- Carries the small end of a bicycle cassette's sprocket cone on its clamping tube.
- Distances run backwards from the rear face of the 12-tooth sprocket, which is the front stop and has a 25.2 mm bore.
- Seat: the 14-tooth sprocket, from 2.2 to 3.9 mm, bore 32.4 mm, hardened steel with a narrow edge. The part enters from behind.
- Tube: anodised aluminium. Journal 29.8 mm across, from 2.1 to 7.9 mm; front shoulder at 1.8 mm; 24.9 mm across in front of that.
- The tube turns only when it is screwed on or off. It must turn freely, with 0.1 to 0.8 mm of end play, and its shoulder must push the cone off the hub.
- Radial load 2,700 N, in the smallest gear. The steel must not mark the tube.
- Mud and water get in. 200,000 a year.

A 1.7 mm edge of hard steel would groove the aluminium, so the layer between them should be softer than both and slide without care. Acetal does this and is unharmed by water. Over the seat it carries 2,700 / (32.4 × 1.7) = 49 MPa.

It is moulded 32.5 mm outside for a light press fit. The 30 mm bore closes by about 0.1 mm in the seat, which leaves 0.1 mm of play on the journal. Moulding scatter may leave some bushes loose, but the front stop and the tube's shoulder trap them.

A lip 1.2 mm thick, with a 26 mm bore, closes the front. It lies between the stop and the shoulder, leaves 0.6 mm of end play and takes the push when the tube is unscrewed. The wall beside it is 1.25 mm, so the part cools evenly.

The length of 6 mm covers the seat with room on both sides. A 0.6 mm chamfer leads it into the seat, and one of 0.3 mm leads the journal into the bore.

The model, in CadQuery:

```python
"""Bush. It stands on its rear end, at z = 0; its front end, at z = 6, meets the rear face of the 12-tooth sprocket."""

import cadquery as cq

BORES = {10: 25, 12: 25.2, 14: 32.4}  # of the sprockets, by their teeth: the 12 keeps the bush in; the 14 seats it
BUSH_SEAT, JOURNAL_D = 14, 29.8
BUSH_D, BUSH_BORE = BORES[BUSH_SEAT] + 0.1, JOURNAL_D + 0.2  # as moulded; the seat closes its bore to 0.1 of play
BUSH_LENGTH, BUSH_LIP, BUSH_LIP_BORE = 6, 1.2, 26  # the tube's shoulder stands behind the lip
EDGE = 0.3

bush = (
    cq.Workplane("XY")
    .circle(BUSH_D / 2)
    .extrude(BUSH_LENGTH)
    .faces(">Z")
    .edges()
    .chamfer(2 * EDGE)
    .faces("<Z")
    .workplane()
    .cboreHole(BUSH_LIP_BORE, BUSH_BORE, BUSH_LENGTH - BUSH_LIP)
    .faces("<Z")
    .edges(cq.selectors.RadiusNthSelector(0))
    .chamfer(EDGE)
)

result = bush
```
